A model servo that gets dipped in mud and water needs a lid for its underside, 1,500 times a year. Measured from the servo's floor, the lid meets a 29.5 x 59.5 mm body at 6.5 mm; the body's lip, 27.1 x 57.1 mm with corners cut by 5.8 mm, reaches 2.5 mm below that seam with a 0.6 mm rubber cord round its foot, and four M2 screws with heads 3.5 mm wide and 1.3 mm high come from below at ±12.4 and ±27.4 mm from the centre. The motor's solder tags reach down to 3.1 mm above the floor, a rubber cable seal 7 mm wide and 3 mm high leaves through one end, where the lip is notched for it, with its lower edge at 3.1 mm, and nothing may stand below the floor.

The lid has to locate on the lip, squeeze the cord and keep clear of live tags. I mill it from 6061-T6 and anodise it; at this volume a casting tool isn't worth its price.

The recess for the lip has 0.05 mm of play all round and is 2.6 mm deep, so the lip never holds the seam open. Round it runs a groove 0.42 mm deep, which squeezes the 0.6 mm cord by 0.18 mm. The screws pass outside this groove and need no seals of their own.

The floor is 1.5 mm thick, 1.6 mm below the tags, which leaves room for an insulating sheet. The hollow is 25 x 55 mm with 9 mm corner radii, so the corners stay solid for the screws. Corner notches 1.6 mm deep sink the 1.3 mm heads. The cable seal's notch is open to the seam, so the seal is laid in and then trapped. The notch also takes away the groove's floor for 7 mm, and there the cord presses on the cable seal's rubber instead of metal. Silicone sealant therefore goes into the notch and where the two cross.

The model, in CadQuery:

```python
"""Bottom cover."""

import math
import cadquery as cq

BODY_W = 29.5
BODY_L = 59.5
EDGE_CHAMFER = 1.5
SEAM_Z = 6.5
LIP_INSET = 1.2
LIP_CUT = 5.8
LIP_R = 3
LIP_PLAY, REBATE_DEPTH = 0.05, 2.6  # the recess for the body's lip
GROOVE_W = 0.85
GROOVE_DEPTH = 0.42
SCREW_INSET = 2.35
NOTCH, NOTCH_H, NOTCH_R = 5.3, 1.6, 2.5
M2_CLEAR = 2.4
FLOOR_T, SUMP_W, SUMP_L, SUMP_R = 1.5, 25, 55, 9  # inside the bottom cover
EXIT_W, EXIT_H, EXIT_R = 7, 3, 1.5  # the lead's notch, open to the seam
CORNERS = [(sx * (BODY_W / 2 - SCREW_INSET), sy * (BODY_L / 2 - SCREW_INSET)) for sy in (-1, 1) for sx in (-1, 1)]
END_WALL = (BODY_L - SUMP_L) / 2
EXIT_Z = SEAM_Z - GROOVE_DEPTH - EXIT_H / 2


def level(z):
    return cq.Workplane("XY", origin=(0, 0, z))


def octagon(width, length, cut, radius):
    """A rectangle with cut corners, rounded."""
    return (
        cq.Sketch()
        .rect(width, length)
        .vertices()
        .chamfer(cut)
        .reset()
        .vertices()
        .fillet(radius)
        .reset()
    )


def lip_outline(grow=0):
    """The outside of the lip, or a line at a distance from it."""
    inset = LIP_INSET - grow
    return octagon(BODY_W - 2 * inset, BODY_L - 2 * inset, LIP_CUT + grow * (2 - math.sqrt(2)), LIP_R + grow)


# the four corners that are cut away for screw heads
notches = (
    level(0)
    .rarray(BODY_W, BODY_L, 2, 2)
    .rect(2 * NOTCH, 2 * NOTCH)
    .extrude(NOTCH_H)
    .edges("|Z")
    .fillet(NOTCH_R)
)

cover = (
    level(0)
    .rect(BODY_W, BODY_L)
    .extrude(SEAM_Z)
    .edges("|Z")
    .chamfer(EDGE_CHAMFER)
    .cut(notches)
)

for grow, depth in ((GROOVE_W, GROOVE_DEPTH), (LIP_PLAY, REBATE_DEPTH)):
    cover = cover.cut(level(SEAM_Z).placeSketch(lip_outline(grow)).extrude(-depth))

sump = level(FLOOR_T).rect(SUMP_W, SUMP_L).extrude(SEAM_Z).edges("|Z").fillet(SUMP_R)

# the grommet's notch in the +y end, open to the seam
lead_exit = (
    cq.Workplane("XZ", origin=(0, BODY_L / 2, EXIT_Z - EXIT_H / 2))
    .rect(EXIT_W, 1.5 * EXIT_H, centered=(True, False))
    .extrude(2 * END_WALL)
    .edges("|Y and <Z")
    .fillet(EXIT_R)
)

result = (
    cover.cut(sump)
    .cut(lead_exit)
    .faces("<Z")
    .workplane(origin=(0, 0, 0))
    .pushPoints(CORNERS)
    .hole(M2_CLEAR)
)
```
